Needed: the top of a small servo's gearbox, 30,000 a year. Its output carries an overhung wheel. Datum: underside, middle of the case; x along.

- It closes the middle 23.8 x 15.8 mm of a frame 39.8 mm long, with a room of 21.2 x 11.4 mm and seats for locating lips along both long sides. The frame's ears, at both ends, take toy bricks and stay free.
- Four 1.2 mm screws come from below at (±10.1, ±5.8), with tips at z 3.6.
- Output axis, x −4: gear of radius 5.14 mm up to z 7.95. Above it a bush, 7.2 mm across with an 8 x 0.5 mm flange at its lower end, stands from z 8.1 to 10.2 and takes 35 N sideways.
- Second axis, x 2.5: wheel of radius 5.03 mm up to z 3.85, disc of radius 3.5 mm up to 4.55, pinion of radius 2.14 mm up to 7.95. The stack needs a stop at 8.1. Its fixed 1 mm pin ends at 9.5 and needs support.
- The wheel turns above; stay below z 10.3.

Only the output gear and one pinion stand high, so the roof stays at 6.4 mm and a tower follows those two: a 6.4 mm radius round the output and 3.4 mm round the pin. With 1 mm walls, the output gear keeps about 0.2 mm of air.

The bush goes in from below, up to its flange, so a pull on the wheel can't draw it out. Its seat is 7.14 mm, a 0.06 mm press. The pin ends in a blind hole of 1.02 mm with a funnel, which finds the pin as the case is lowered. The pad round it is the stack's stop at 8.1 mm.

The part is moulded in ABS. Screws cut their own threads in 0.95 mm pilots, 4.3 mm deep, so the roof stays closed. Lips 15 mm long and 0.8 mm high locate the case on the frame. Sunk side panels thin the long walls.

CAD program (CadQuery, mm):

```python
"""Upper case. Names in _Z are heights above the servo's underside, which lies 19.2 below this part's."""

import math

import cadquery as cq

GRID = 8
BRICK_H = 9.6
BRICK_GAP = 0.2
DRAFT, FINE_DRAFT = 1, 0.6  # the first on the tower, the finer one on the skirt, its panels and the room
CASE_L = 3 * GRID - BRICK_GAP
CASE_W = 2 * GRID - BRICK_GAP
UPPER_Z = 2 * BRICK_H
UPPER_H = 6.4
EAVES_H = 1
ROOF_R = 0.8
PANEL_X, PANEL_DEPTH, PANEL_SLOPE, LEDGE_SLOPE = 9.4, 0.8, 0.6, 0.5
RIB_X, RIB_W, RIB_ROOT = 4, 0.8, 1.4
DIMPLE_X, DIMPLE_D, DIMPLE_H = 8, 1.8, 0.2
TOWER_Z, TOWER_R, TOWER_WALL, BUMP_R = 29.4, 6.4, 1, 3.4  # gear tower
ROOM_L = 21.2
ROOM_W = 11.4
PILLAR_R = 1.7
DECK_Z = 16.2
ROOF_T = 1.2
CASE_SCREW_D = 1.2
CASE_SCREWS = [(x, y) for x in (-10.1, 10.1) for y in (-5.8, 5.8)]
CASE_PILOT_D = 0.95
CASE_PILOT_H = 4.3
LIP_L = 15
LIP_T = 1.1
LIP_H = 0.8
SHAFT_PAD_D = 3.6
GEAR_CENTRES = 6.5
OUTPUT_X = -GRID / 2
IDLER_X = OUTPUT_X + GEAR_CENTRES
END_PLAY = 0.15
OUTPUT_Z, OUTPUT_FACE = 23.95, 3.2
CLUTCH_PIN_D, CLUTCH_PIN_L, CLUTCH_PIN_PLAY = 1, 12.5, 0.02  # its top is held by the upper case
BUSH_D = 7.2
BUSH_GRIP = 0.06
BUSH_FLANGE_H = 0.5
BUSH_EDGE = 0.15
BUSH_Z = OUTPUT_Z + OUTPUT_FACE + END_PLAY


def level(z):
    return cq.Workplane("XY", origin=(0, 0, z))


def from_below(x, z):
    """A workplane that faces down, so that its holes go up."""
    return cq.Workplane(cq.Plane((x, 0, z), (1, 0, 0), (0, 0, -1)))


def room_sketch():
    """The room inside the case, with a screw pillar in each corner."""
    return (
        cq.Sketch()
        .rect(ROOM_L, ROOM_W)
        .push(CASE_SCREWS)
        .circle(PILLAR_R, mode="s")
        .reset()
        .vertices()
        .fillet(0.4)
    )


def panel_cutter(z):
    """Three sunk panels between the ribs of each long side, from height z down."""
    face, back = CASE_W / 2, CASE_W / 2 - PANEL_DEPTH
    outside = face + PANEL_DEPTH
    root, rib = RIB_ROOT / 2, RIB_W / 2
    middle = [
        (-RIB_X + root, back),
        (RIB_X - root, back),
        (RIB_X - rib, face),
        (RIB_X - rib, outside),
        (-RIB_X + rib, outside),
        (-RIB_X + rib, face),
    ]
    end = [
        (RIB_X + root, back),
        (PANEL_X - PANEL_SLOPE, back),
        (PANEL_X + PANEL_SLOPE, outside),
        (RIB_X + rib, outside),
        (RIB_X + rib, face),
    ]
    growth = UPPER_H * math.tan(math.radians(FINE_DRAFT))

    def panel(points):
        # drawn at its wide lower end
        return (
            level(z - UPPER_H)
            .polyline(points)
            .close()
            .offset2D(growth, "intersection")
            .extrude(UPPER_H, taper=FINE_DRAFT)
        )

    panels = panel(end).mirror("YZ", union=True).union(panel(middle))
    return panels.mirror("XZ", union=True)


def ledges(z):
    """The slope that ends the panels at height z."""
    face, back = CASE_W / 2 - 0.1, CASE_W / 2 - PANEL_DEPTH - 0.1
    return (
        cq.Workplane("YZ")
        .polyline([(back, z), (face, z), (back, z - LEDGE_SLOPE)])
        .close()
        .extrude(PANEL_X + 0.1, both=True)
        .mirror("XZ", union=True)
    )


def tower_sketch(inset=0):
    return (
        cq.Sketch()
        .push([(OUTPUT_X, 0)])
        .circle(TOWER_R - inset)
        .reset()
        .push([(IDLER_X, 0)])
        .circle(BUMP_R - inset)
        .reset()
        .clean()
        .vertices(">Y or <Y")
        .fillet(0.8)
    )


eaves, ceiling, tower = UPPER_H - EAVES_H, UPPER_H - ROOF_T, TOWER_Z - UPPER_Z
seat = BUSH_Z + BUSH_FLANGE_H - UPPER_Z

outline = cq.Sketch().rect(CASE_L, CASE_W).vertices().fillet(ROOF_R + 0.1)
roof = level(eaves).placeSketch(outline).extrude(EAVES_H).faces(">Z").edges().fillet(ROOF_R)
skirt = level(eaves).placeSketch(outline).extrude(-eaves, taper=FINE_DRAFT)
gear_tower = (
    level(UPPER_H)
    .placeSketch(tower_sketch())
    .extrude(tower - UPPER_H, taper=DRAFT)
    .faces(">Z")
    .edges()
    .fillet(0.6)
)
room = level(0).placeSketch(room_sketch()).extrude(ceiling, taper=FINE_DRAFT)
gear_room = level(ceiling).placeSketch(tower_sketch(TOWER_WALL)).extrude(seat - ceiling, taper=DRAFT)
lips = (
    level(0)
    .rarray(1, ROOM_W + LIP_T, 1, 2)
    .rect(LIP_L, LIP_T)
    .extrude(-LIP_H)
    .faces("<Z")
    .edges()
    .chamfer(0.3)
)

case = (
    roof.union(skirt)
    .cut(panel_cutter(eaves))
    .union(ledges(eaves))
    .union(gear_tower)
    .cut(room)
    .cut(gear_room)
    .union(lips)
)

# seat of the bush
case = case.copyWorkplane(from_below(OUTPUT_X, seat)).cskHole(
    BUSH_D - BUSH_GRIP, BUSH_D + 2 * BUSH_EDGE, 90, depth=tower - seat
)

# pad with a funnel for the clutch pin
pad = from_below(IDLER_X, BUSH_Z - UPPER_Z)
case = case.union(pad.circle(SHAFT_PAD_D / 2).extrude(-BUSH_FLANGE_H))
case = case.copyWorkplane(from_below(IDLER_X, BUSH_Z - UPPER_Z)).cskHole(
    CLUTCH_PIN_D + CLUTCH_PIN_PLAY, CLUTCH_PIN_D + 0.6, 90, depth=DECK_Z + CLUTCH_PIN_L + 0.1 - BUSH_Z
)

case = case.copyWorkplane(level(UPPER_H)).pushPoints([(DIMPLE_X, 0)]).hole(DIMPLE_D, DIMPLE_H)
case = (
    case.copyWorkplane(from_below(0, 0))
    .pushPoints(CASE_SCREWS)
    .cskHole(CASE_PILOT_D, CASE_SCREW_D + 0.2, 60, depth=CASE_PILOT_H)
)

result = case
```
